Floor plate of a benchtop machine that spins a wafer at 7,000 rpm. Datum: spindle axis, plate top; x right, y back; mm.
- Spindle: four posts at (±40,±40), pilots 9.9 x 2, M6 threads; 50 N rotating at 117 Hz.
- Seal unit, 62 across, leaves downward on the axis; its cover takes M4 at (±39,0).
- Housing rim on top, M4 nuts: x ±170 at y −170, −35, 100; x 0, ±95 at y −226, 144. Rim outline: x ±188, y −243 to 159, front corners rounded 35 x 105.
- M8 feet: (±136,−217), (±152,123).
- Units screwed from above. M4: x −133, −83 at y −63, 47; (98,32), (150,32). M3: x 80, 150 at y −170, −60; (−92,93.3), (−52,114.7), (−36.5,−70), (6.5,−70).
- From below. M4: x −117, 33 at y −172, −122; (71,22), (85,22). M6: (0,90), (0,124).
- Earth studs, 4: (−130,95), (−120,−78), (−122,122), (−152,72).
- Cooling air enters round (115,−115), finger-safe.
- Light; 150 yearly.

The rotating load asks for stiffness, and the machine has to be lifted, so I compare plates of equal mass. Aluminium 10 mm thick weighs as much as steel 3.4 mm thick, and is about eight times as stiff in bending (69 × 10³ against 210 × 3.4³). I take 6061.

The plate is 354 x 388, with front corners of radius 65 that stay inside the rim. A laser cuts the blank oversize; the mill finishes edge, holes and seats, so that the posts' places come from one machine. Each post has a seat 10 across and 2.5 deep for its pilot, over a 6.6 clearance hole.

A 66 hole lets the seal unit out with 2 to spare all round. Ten slots of 50 x 4 admit air and keep fingers out; a pocket 7 deep from below thins the plate to 3 there. A second pocket, 130 x 56 x 6, saves weight between the front feet. Units fixed from above get threads through the full 10. The plate is anodised, with earth points and threads masked.

The model, in CadQuery:

```python
"""Base plate; z = 0 is its underside, and its top lies at z = 10. Thick, so that the spindle on its posts has no critical speed within its range; cooling air comes in through its slots"""

import math
import cadquery as cq


def sin(degrees):
    return math.sin(math.radians(degrees))


def cos(degrees):
    return math.cos(math.radians(degrees))


def grid(pitch_x, pitch_y, at=(0, 0)):
    """The four corners of a rectangle."""
    return [(at[0] + i * pitch_x / 2, at[1] + j * pitch_y / 2) for i in (1, -1) for j in (-1, 1)]


def circle(diameter, count, start=0, at=(0, 0)):
    """Even places on a pitch circle."""
    return [(at[0] + diameter / 2 * cos(start + 360 * k / count), at[1] + diameter / 2 * sin(start + 360 * k / count)) for k in range(count)]


CLEAR = {2.5: 2.9, 3: 3.4, 4: 4.5, 5: 5.5, 6: 6.6, 8: 9.0}
BASE_SIZE, BASE_Y, BASE_T, BASE_FRONT_R, BASE_REAR_R = (354, 388), -42, 10, 65, 10
BASE_SCREWS = [(x, y) for x in (170, -170) for y in (-170, -35, 100)] + [(x, y) for x in (95, 0, -95) for y in (-226, 144)]
FEET = [(136, -217), (-136, -217), (152, 123), (-152, 123)]
VENT_SLOT, VENT_PITCH, VENT_COUNT, VENT_POCKET = (50, 4), 9, 10, (58, 96, 7)
SERVICE_HOLE = 66
COVER_SCREWS = circle(78, 2)
BASE_POCKET, BASE_POCKET_AT = (130, 56, 6), (-42, -184)  # lightens the plate between the front feet, where it is least bent
POCKET_R = 5.5
CUP_PILLARS = [(0, 90), (0, 124)]
POSTS = grid(80, 80)
POST_SEAT = (10, 2.5)
SUPPLY_AT = (-42, -147)
SUPPLY_SCREWS = grid(150, 50)
DRIVE_AT = (-108, -8)
DRIVE_SCREWS = grid(50, 110)
RESISTOR_AT, RESISTOR_SCREWS = (-72, 104), [(-20, -10.7), (20, 10.7)]
BOARD_AT = (115, -115)
BOARD_SCREWS = grid(70, 110)
EARTH_STUDS = [(-130, 95), (-120, -78), (-122, 122), (-152, 72)]
MANIFOLD_AT = (124, 32)
MANIFOLD_SCREWS = circle(52, 2)
PURGE_VALVE_AT = (78, 22)
PURGE_VALVE_SCREWS = circle(14, 2)
RELAY_AT = (-15, -70)
RELAY_SCREWS = circle(43, 2)


def moved(points, at):
    return [(x + at[0], y + at[1]) for x, y in points]


def pocket(size, at):
    """A block with round corners, standing on the underside of the plate."""
    return cq.Workplane("XY", origin=(*at, 0)).rect(*size[:2]).extrude(size[2]).edges("|Z").fillet(POCKET_R)


def holes(z, points, diameter, depth):
    """Cutters for holes, upwards from a level."""
    return cq.Workplane("XY", origin=(0, 0, z)).pushPoints(points).circle(diameter / 2).extrude(depth)


BASE_HOLES = [(CLEAR[4], BASE_SCREWS + moved(SUPPLY_SCREWS, SUPPLY_AT) + moved(PURGE_VALVE_SCREWS, PURGE_VALVE_AT)), (4, EARTH_STUDS), (CLEAR[6], CUP_PILLARS)]
BASE_THREADS = [
    (8, FEET), (4, moved(DRIVE_SCREWS, DRIVE_AT) + moved(MANIFOLD_SCREWS, MANIFOLD_AT) + COVER_SCREWS),
    (3, moved(RESISTOR_SCREWS, RESISTOR_AT) + moved(BOARD_SCREWS, BOARD_AT) + moved(RELAY_SCREWS, RELAY_AT)),
]

vents = (
    cq.Workplane("XY", origin=(*BOARD_AT, 0))
    .rarray(1, VENT_PITCH, 1, VENT_COUNT)
    .slot2D(*VENT_SLOT)
    .extrude(BASE_T)
)

part = (
    cq.Workplane("XY", origin=(0, BASE_Y, 0))
    .rect(*BASE_SIZE)
    .extrude(BASE_T)
    .edges("|Z and <Y").fillet(BASE_FRONT_R)
    .edges("|Z and >Y").fillet(BASE_REAR_R)
    .cut(pocket(VENT_POCKET, BOARD_AT))
    .cut(pocket(BASE_POCKET, BASE_POCKET_AT))
    .cut(vents)
    .cut(holes(0, [(0, 0)], SERVICE_HOLE, BASE_T))
    .cut(holes(0, POSTS, CLEAR[6], BASE_T))
    .cut(holes(BASE_T - POST_SEAT[1], POSTS, *POST_SEAT))
)
for diameter, points in BASE_HOLES + BASE_THREADS:
    part = part.cut(holes(0, points, diameter, BASE_T))

result = part
```
